Inside a sealed 24 V contactor, a coil of 5,280 turns needs a magnetic centre that also carries it between two steel poles whose inner faces are 39.68 mm apart. An M3 x 8 screw enters each end on the axis after passing 3.87 mm of frame and pole, and the coil's two end cheeks, bored 9.9 mm, slide over 0.15 mm of insulating tape wound on this part. It must pass enough flux to hold an armature with 14 N at each of two 7.25 x 20 mm pole faces, release it when the current stops, and support 45 g of winding through a 75 g shock (33 N) with the coil at 100 °C; the yearly need is 20,000.

Any air between core and poles would cost pull, so the core is 39.68 mm long with its ends faced to fill the space.

Its diameter is 9.5 mm: with tape it measures 9.8 mm and enters the cheeks with 0.05 mm all round. Holding 14 N on a 145 mm² pole face takes about 0.5 T. Round the tapped hole the core has 70.9 - 7.1 = 64 mm², so it works at 0.5 x 145/64 = 1.1 T before leakage, a level that low-carbon steel carries. A thicker core would take room from the winding.

Bright C10C bar already has the right diameter. Turning only faces it, chamfers the ends by 0.3 mm, and drills and taps them. Annealing then lowers the magnetism that remains after switch-off.

Each screw engages 8 - 3.87 = 4.1 mm. The thread is 6 mm deep, so the screw cannot bottom, and the drilling goes to 8 mm to give the tap room.

CAD program (build123d, mm):

```python
"""Core."""

from build123d import *

LEG_X = 22.5
IRON_T = 2.66
CORE_D = 9.5
CORE_CHAMFER = 0.3
CORE_TAP_L = 6
CORE_DRILL_L = 8
CORE_L = 2 * (LEG_X - IRON_T)

with BuildPart() as core:
    Cylinder(CORE_D / 2, CORE_L)
    chamfer(core.edges().filter_by(GeomType.CIRCLE), CORE_CHAMFER)
    with Locations(Pos(0, 0, CORE_L / 2), Rot(X=180) * Pos(0, 0, CORE_L / 2)):  # M3 in each end
        Hole(2.5 / 2, CORE_DRILL_L)
        Hole(3 / 2, CORE_TAP_L)

result = core.part
```
